A desk trestle has two of these level rails, one above the other, which tie its two A-frames together and hold the bushes for two sliding posts. Measured from the rail's middle, the frames carry it at 270 mm to each side, the upper rail on pairs of leg ends that together are 54 mm wide, the lower one on 20 mm wide crossbars. The posts pass at 320 mm to each side, in bushes with a 44 mm flange on top and a sleeve below: one sleeve is 30.9 mm round, the other 30.9 x 34.9 mm, long along the rail. Their barbs catch 20.6 mm under the flange. One post may press down with 346 N. The ends are closed by 1.5 mm plates, and small chain eyes sit under two corners of the lower rail. The stand is later dipped upright in treatment baths, and no hollow may hold liquid. Limits are 750 mm in length and 1.4 kg; 4,000 are needed a year.

The barbs set the height: a 20 mm high tube lets them snap under it with 0.6 mm to spare. A width of 60 mm covers the 54 mm of leg ends, and leaves 14.5 mm of tube on each side of a seat.

I take stock box tube in S235, 60 x 20 x 1.5 mm, sawn to 697 mm, so that it measures 700 mm over its end plates. Bending is slight: 346 N x 50 mm / 1,666 mm³ = 10 MPa. A 2 mm wall would weigh about 1.6 kg, over the limit.

The seats are 31 mm round and 31 x 35 mm oblong, 0.1 mm larger than the sleeves. Each is milled through both walls in one pass, so that the upper and lower openings line up without any work after assembly. Two 5 mm holes in the underside, one near each end, drain the baths.

The part in OpenSCAD (millimetres):

```openscad
// Guide rail.

$fn = 96;

WALL = 1.5;
CORNER_R = 2;
RAIL_W = 60;
RAIL_H = 20;
RAIL_L = 700;  // over the end plates
CAP_T = 1.5;
DRAIN_D = 5;  // vents for welding and plating; the stand hangs upright in the baths
DRAIN_X = 20;  // one at each end of the underside
DRAIN_IN = 8;
SEAT_D = 31;
SLOT = 4;  // one of the two posts floats along the rail, for the scatter of welding
POST_Y = 320;
TUBE_L = RAIL_L - 2 * CAP_T;
DRAINS = [for (s = [-1, 1]) [s * DRAIN_X, s * (TUBE_L / 2 - DRAIN_IN)]];

eps = 0.01;

// A bar along Y with its four long edges rounded.
module rounded_bar(w, l, h, r) {
    rotate([90, 0, 0])
        linear_extrude(height = l, center = true)
            offset(r = r)
                square([w - 2 * r, h - 2 * r], center = true);
}

// The tube with its drains, before the seats are cut.
module rail_tube() {
    difference() {
        rounded_bar(RAIL_W, TUBE_L, RAIL_H, CORNER_R);
        rounded_bar(RAIL_W - 2 * WALL, TUBE_L + 2 * eps, RAIL_H - 2 * WALL, CORNER_R - WALL);
        for (p = DRAINS)
            translate([p[0], p[1], -RAIL_H])
                cylinder(d = DRAIN_D, h = RAIL_H);
    }
}

module fixed_seat() {
    translate([0, -POST_Y, 0])
        cylinder(d = SEAT_D, h = 2 * RAIL_H, center = true);
}

module floating_seat() {
    hull()
        for (s = [-1, 1])
            translate([0, POST_Y + s * SLOT / 2, 0])
                cylinder(d = SEAT_D, h = 2 * RAIL_H, center = true);
}

difference() {
    rail_tube();
    fixed_seat();
    floating_seat();
}
```
